The hub of our six-armed spraying drone needs a lid that sheds rain, sun and its own chemical mist. It needn't seal. It is taken off for service, and 300 are needed a year.

Measure from the hub's vertical axis, nose to -y, heights from the arms' axes.

- It rests on six posts with M3 threads, tops at +45 mm, at (±42, ±181) and (±181, 26).
- The hub plate under it reaches 190 mm at each arm and 194 at nose and tail. Wires rise to +40 near the middle.
- Six arms leave every 60 degrees, from +x on. Round each is a 55 mm locking nut that begins 201 mm out and is turned by hand.
- A camera body looks out at the nose, 68 mm wide, from -21 to +17. The back of its wider bezel is at y = -210.5.
- An aerial's foot, 15 mm across, stands outside at (171, -115). The aerial's head above it, 58 mm across, begins at +125 and overhangs the lid's edge.

A thin shell of this size at 300 a year suits vacuum forming over a single tool, with the openings trimmed afterwards. ASA stands sunlight. The wall is drawn at 2 mm. The sheet thins as it stretches: the shell has about 0.225 m² of surface over 0.13 m² within its rim, so a mean of 2 mm takes sheet of 2 × 0.225 / 0.13 = 3.5 mm. The skirt comes out thinner than the roof.

The skirt leans 6 degrees so that the shell leaves its tool, and its edges are rounded by 5 mm. It starts 19 mm below the arm axes and rises 66 mm to a flat deck, whose underside lands on the posts at +45. Six 3.4 mm holes there take the screws. Inside the deck the roof climbs in flat facets to 107 mm above the rim, with a shallow channel along the top; the folds between the facets stiffen the sheet.

Each arm gets an arch, open at the bottom so that the canopy lifts off over the arm. The aerial's head stops a straight lift: raise the canopy 66 mm, clear of the posts, shift it 45 mm toward -x, then lift it away. The arch is 62 mm wide, which leaves 3.5 mm on each side of the locking nut. The nose window is 70 mm wide and clears the camera by 1 mm at each side and 1.5 mm above. The rim's front lies at 210 mm, just behind the bezel.

The part in FreeCAD (millimetres):

```python
"""Canopy. z from its rim, which lies 19 mm below the arms' axes."""

import math
import FreeCAD as App
import Part
from FreeCAD import Vector

ARM_Z = 525  # arm axes above the floor
ARM_STEP = 60
ARMS = (1, 2, 3, 4, 5, 6)
CLEAR = {3: 3.4, 4: 4.5, 5: 5.5, 6: 6.6}  # clearance holes, ISO 273 medium
PLATE_GAP = 42
FLOOR_Z = ARM_Z - PLATE_GAP / 2
CANOPY_Z, CANOPY_WALL, CANOPY_DRAFT, CANOPY_EDGE = 506, 2, 6, 5
DECK_H, EAVES_H, ROOF_H = 66, 86, 107
SHROUD_REACH, SHROUD_HALF = 198, 38
CANOPY_SIDE, CANOPY_NOSE = ((171, 44), (168, 75)), (58, 203)  # the tail repeats the nose
ROOF_SIDE, ROOF_CORNER, ROOF_TOP = (163, 48), (112, 155), (108, 70)
CORNER_SLOPES = (60, 35)
CHANNEL_HALF, CHANNEL_DEPTH, CHANNEL_RUN = 57, 3, 72
ARCH_R, ARCH_RISE = 31, 9
CANOPY_POSTS = [(x, y) for x in (-42, 42) for y in (-181, 181)] + [(-181, 26), (181, 26)]
CAMERA_W = 68
CAMERA_H = 38
Z = Vector(0, 0, 1)


def sin(a):
    return math.sin(math.radians(a))


def cos(a):
    return math.cos(math.radians(a))


def tan(a):
    return math.tan(math.radians(a))


def star(reach, half, side, nose):
    """The hub's outline: a flat at each arm, with the given corners between the arms, mirrored both ways."""
    arm = [(reach * cos(ARM_STEP) - t * sin(ARM_STEP), reach * sin(ARM_STEP) + t * cos(ARM_STEP)) for t in (-half, half)]
    quarter = [(reach, half), *side, *arm, nose]
    upper = quarter + [(-x, y) for x, y in reversed(quarter)]
    return upper + [(x, -y) for x, y in reversed(upper)]


def facet(at, toward, slope, inset):
    """The space above a roof plane through a point, falling toward that heading."""
    normal = Vector(toward[0], toward[1], 0).normalize() * sin(slope) + Z * cos(slope)
    space = Part.makeBox(2000, 2000, 1000, Vector(-1000, -1000, 0))
    space.Placement = App.Placement(Vector(*at) - normal * inset, App.Rotation(Z, normal))
    return space


def channel(half_x, half_y):
    """A channel's hollow, its top centred on the origin, with flanks at 45 degrees."""
    wires = []
    for d in (0, CHANNEL_DEPTH):
        x, y = half_x - d, half_y - d
        wires.append(Part.makePolygon([Vector(-x, -y, -d), Vector(x, -y, -d), Vector(x, y, -d), Vector(-x, y, -d), Vector(-x, -y, -d)]))
    return Part.makeLoft(wires, True, True)


def canopy_roof(inset):
    (sx, sy), (cx, cy), (tx, ty) = ROOF_SIDE, ROOF_CORNER, ROOF_TOP
    corner = Vector(cy - sy, sx - cx, 0).normalize()
    eaves = Vector(sx, sy, EAVES_H) - corner * ((EAVES_H - DECK_H) / tan(CORNER_SLOPES[0]))
    front_slope = math.degrees(math.atan2(ROOF_H - DECK_H, cy - ty))
    side_slope = math.degrees(math.atan2(ROOF_H - EAVES_H, sx - tx))
    roof = Part.makeBox(4 * sx, 4 * cy, ROOF_H - DECK_H + 2 * CANOPY_WALL - inset,
                        Vector(-2 * sx, -2 * cy, DECK_H - 2 * CANOPY_WALL))
    for u in (-1, 1):
        roof = roof.cut(facet((u * sx, 0, DECK_H), (u, 0), 90 - CANOPY_DRAFT, inset))
        roof = roof.cut(facet((u * tx, 0, ROOF_H), (u, 0), side_slope, inset))
        roof = roof.cut(facet((0, u * cy, DECK_H), (0, u), front_slope, inset))
        for v in (-1, 1):
            toward = (u * corner.x, v * corner.y)
            roof = roof.cut(facet((u * sx, v * sy, DECK_H), toward, CORNER_SLOPES[0], inset))
            roof = roof.cut(facet((u * eaves.x, v * eaves.y, EAVES_H), toward, CORNER_SLOPES[1], inset))
    grow = inset * tan(22.5)  # the channel's flanks stand at 45 degrees
    hollow = channel(CHANNEL_HALF + grow, cy)
    hollow.translate(Vector(0, 0, ROOF_H - inset))
    roof = roof.cut(hollow)
    for u in (-1, 1):
        normal = Vector(0, u * sin(front_slope), cos(front_slope))
        hollow = channel(CHANNEL_HALF + grow, CHANNEL_RUN + grow)
        hollow.Placement = App.Placement(Vector(0, u * ty, ROOF_H) - normal * inset,
                                         App.Rotation(Vector(1, 0, 0), -u * front_slope))
        roof = roof.cut(hollow)
    return roof


def shroud(outline, grow, z, height, edge):
    """The outline, grown, rising from z with the draft; cones in its inner corners, its outer edges rounded."""
    points = [Vector(x, y, z) for x, y in outline]
    shrink = height * tan(CANOPY_DRAFT)
    rise = Vector(0, 0, height)
    feet, tops, arcs, ridges, faces = [], [], [], [], []
    for i, at in enumerate(points):
        n1 = (at - points[i - 1]).cross(Z).normalize()
        n2 = (points[(i + 1) % len(points)] - at).cross(Z).normalize()
        miter = (n1 + n2) * (1 / (1 + n1.dot(n2)))
        foot = at + miter * grow
        feet.append(foot)
        if n1.cross(n2).z > 0:
            top = foot + rise - miter * shrink
            tops.append((top, top))
            arcs.append(None)
            ridges.append(top)
        else:
            start, end = foot + rise - n1 * shrink, foot + rise - n2 * shrink
            middle = foot + rise - (n1 + n2).normalize() * shrink
            tops.append((start, end))
            arcs.append(Part.Arc(start, middle, end).toShape())
            turn = math.degrees(n1.getAngle(n2))
            faces.append(Part.makeLine(foot, start).revolve(foot, Vector(0, 0, -1), turn))

    rim = []
    for i in range(len(points)):
        j = (i + 1) % len(points)
        start, end = tops[i][1], tops[j][0]
        if arcs[i]:
            rim.append(arcs[i])
        rim.append(Part.makeLine(start, end))
        faces.append(Part.Face(Part.makePolygon([feet[i], feet[j], end, start, feet[i]])))
    faces.append(Part.Face(Part.makePolygon(feet + feet[:1])))
    faces.append(Part.Face(Part.Wire(rim)))
    solid = Part.Solid(Part.Shell(faces))

    edges = [e for e in solid.Edges
             if min(v.Z for v in e.Vertexes) > 1
             or any(v.Point.distanceToPoint(r) < 1e-4 for v in e.Vertexes for r in ridges)]
    return solid.makeFillet(edge, edges)


def canopy_body(inset, below=0):
    """The canopy as a solid: its outside, or with inset its inside, which is the forming tool."""
    outline = star(SHROUD_REACH, SHROUD_HALF, CANOPY_SIDE, CANOPY_NOSE)
    grow = (DECK_H + inset + below) * tan(CANOPY_DRAFT) - inset / cos(CANOPY_DRAFT)
    body = shroud(outline, grow, -inset - below, DECK_H + below, CANOPY_EDGE - inset)
    return body.fuse(canopy_roof(inset)).removeSplitter()


ARCH_Z = ARM_Z + ARCH_RISE - CANOPY_Z
WINDOW_W, WINDOW_H, WINDOW_R = CAMERA_W + 2, CAMERA_H + FLOOR_Z + 1.5 - CANOPY_Z, 5

canopy = canopy_body(0).cut(canopy_body(CANOPY_WALL))

x = SHROUD_REACH - 6
left, right = Vector(x, -ARCH_R, ARCH_Z), Vector(x, ARCH_R, ARCH_Z)
drop = Vector(0, 0, -2 * ARCH_R)
legs = Part.makePolygon([left, left + drop, right + drop, right])
crown = Part.Arc(right, Vector(x, 0, ARCH_Z + ARCH_R), left).toShape()
arch = Part.Face(Part.Wire(legs.Edges + [crown])).extrude(Vector(16, 0, 0))
for k in ARMS:
    canopy = canopy.cut(arch.rotated(Vector(0, 0, 0), Z, ARM_STEP * (k - 1)))

window = Part.makeBox(WINDOW_W, 16, 2 * WINDOW_H, Vector(-WINDOW_W / 2, -(CANOPY_NOSE[1] - 6) - 16, -WINDOW_H))
window = window.makeFillet(WINDOW_R, [e for e in window.Edges if e.BoundBox.YLength > 1])
canopy = canopy.cut(window)

for x, y in CANOPY_POSTS:
    canopy = canopy.cut(Part.makeCylinder(CLEAR[3] / 2, 4 * CANOPY_WALL, Vector(x, y, DECK_H - 2 * CANOPY_WALL)))

result = canopy
Part.show(result)
```
